In our pipette the plunger in the handle drives a crossbar with eight pistons in the detachable lower half. This part passes the push on, and carries the spring that lifts the crossbar again.

- Crossbar: its top face is zero. It has an M3 × 0.5 threaded insert, 4 mm outside and 5.7 mm long, flush with that face.
- Plunger: its flat foot touches the part 61.1 mm above zero. The two only touch, so the halves can separate.
- Neck tube: its floor has a 4.5 mm hole, which the part slides through over 19.4 mm of travel.
- Return spring: 4.8 mm inside, 6 mm outside, 94 mm long when free, 0.18 N/mm. It stands on the tube's floor and is pressed down to 32.2 mm.
- The upper end also passes a 7.2 mm bore.

The part is fitted from above, through spring and tube, so only its top can be reached. Hard presses go through a separate stop into the neck tube, not through this part. Autoclave at 121 °C; 10,000 a year.

The shape is that of a long screw: a head for the spring, a plain shank and a threaded stud. Cold heading makes it from wire with little waste, which suits 10,000 a year, and the thread is rolled. Heading can't form the relief between shank and thread, so that is turned before the rolling. Stainless 304 forms well and bears the autoclave.

The 4 mm shank runs through the tube's hole with 0.25 mm a side. It also fills most of the spring's 4.8 mm bore, because a spring this long and thin would buckle without a core.

The head is 6.2 mm across, enough to cover the 6 mm spring and still pass the 7.2 mm bore with 0.5 mm a side. A slot 0.8 mm wide and 0.7 mm deep takes a screwdriver from above.

The shank's end is a shoulder that seats on the insert and sets the 61.1 mm. The stud is 5.5 mm long, just inside the insert, and a 2.2 mm relief lets the shoulder seat fully. The relief is the thinnest section. The spring pulls on it with at most 0.18 × (94 − 32.2) = 11 N, or 2.9 MPa.

CAD program (FreeCAD, mm):

```python
"""Pushrod. Zero is the top of its head, and z runs down toward the crossbar, whose top face is at PUSHROD_L."""

import FreeCAD as App
import Part
from FreeCAD import Vector

SCREW_UP = 8.4
FOOT_TOP = 83
FOOT_L = 4
NECK_END = 139.2
PUSHROD_TOP, PUSHROD_D, PUSHROD_HEAD, PUSHROD_SLOT = FOOT_TOP + FOOT_L, 4, (6.2, 1.8), (0.8, 0.7)
STUD_D = 3
STUD_L = 5.5
STUD_RELIEF = (2.2, 1.25)
CROSSBAR_TOP = NECK_END + 0.5 + SCREW_UP
PUSHROD_L = CROSSBAR_TOP - PUSHROD_TOP

(neck, relief), tip = STUD_RELIEF, PUSHROD_L + STUD_L

head = Part.makeCylinder(PUSHROD_HEAD[0] / 2, PUSHROD_HEAD[1])
shank = Part.makeCylinder(PUSHROD_D / 2, PUSHROD_L - PUSHROD_HEAD[1], Vector(0, 0, PUSHROD_HEAD[1]))
undercut = Part.makeCylinder(neck / 2, relief, Vector(0, 0, PUSHROD_L))
stud = Part.makeCylinder(STUD_D / 2, STUD_L - relief - 0.3, Vector(0, 0, PUSHROD_L + relief))
end = Part.makeCone(STUD_D / 2, neck / 2, 0.3, Vector(0, 0, tip - 0.3))
rod = head.multiFuse([shank, undercut, stud, end]).removeSplitter()

slot = Part.makeBox(8, *PUSHROD_SLOT, Vector(-4, -PUSHROD_SLOT[0] / 2, 0))
rod = rod.cut(slot)

result = rod
Part.show(result)
```
